The hood over a robot's pedestal is 2 mm steel sheet, in two halves that meet at the arm's axis with a gap of 0.5 mm. Coolant drips on it and must not run through the gap. We need a backing under the gap on each side of the arm, 50 a year.

Distances are from the arm's axis, along the gap. A rubber V-ring round the arm's foot presses its lip up under the hood out to 84.5 mm, and nothing may disturb it. At 129 mm the leg of a supporting rib begins, flat under the hood.

The front half of the hood comes off forwards and takes the backing with it. The rear half is bedded on the backing in soft sealing compound. It carries no load.

With no load to carry, this is a plain laser-cut rectangle, 42 × 24 × 2 mm. It is DC01 like the hood's own sheet, so it spot welds well and is coated together with the front half.

Its length comes from its two neighbours, which leave 44.5 mm between them. Laid from 86 to 128 mm, the strip clears the V-ring's lip by 1.5 and the rib by 1, and covers nearly all of the open gap. The lip itself seals further in. But the gap stays open for 1.5 mm at the lip and 1 mm at the rib, and coolant that falls into it runs along the strip and drips in there. The strip alone doesn't keep it out, so once the rear half is on, the gap is filled from above with the same soft compound, over its whole length. The compound goes in only as deep as the sheet, so that it doesn't push the V-ring's lip down. Each time the front half has been off, the gap is cleaned and filled again.

The width of 24 puts almost 12 mm under each half: enough for the spot welds on one side and for a bed of compound on the other. Corners of radius 2 don't catch fingers or gloves when the hood is lifted off. But the strip stands 12 mm out from the front half, and the laser leaves its long edges sharp, which a radius in plan doesn't cure. So they are broken by 0.3 mm all round, on both faces, before it is welded on.

The model, in build123d:

```python
"""Lap strip."""

from functools import cache
from build123d import *

WEDGE_T = 2
LAP_STRIP = (42, 24)
BREAK = 0.3  # on the cut edges that a hand meets


def block(x, y, z, corner=0, mode=Mode.ADD):
    """A block between the given limits, its upright edges rounded if a radius is given."""
    box = Solid.make_box(x[1] - x[0], y[1] - y[0], z[1] - z[0], Plane((x[0], y[0], z[0])))
    add(box.fillet(corner, box.edges().filter_by(Axis.Z)) if corner else box, mode=mode)


def about(size, middle=0):
    return middle - size / 2, middle + size / 2


def break_outline(part, axis, *ends):
    """Chamfers a flat piece's outline on its first (0) or last (-1) face along an axis."""
    faces = part.faces().sort_by(axis)
    chamfer([edge for end in ends for edge in faces[end].outer_wire().edges()], BREAK)


@cache
def make_lap_strip():
    """Backs the hood's seam between the V-ring and a rib. The origin is the middle of its top face, which lies under the hood,
    107 mm from the arm's axis; x runs along the gap."""
    with BuildPart() as part:
        block(about(LAP_STRIP[0]), about(LAP_STRIP[1]), (-WEDGE_T, 0), corner=2)
        break_outline(part, Axis.Z, 0, -1)
    return part.part


result = make_lap_strip()
```
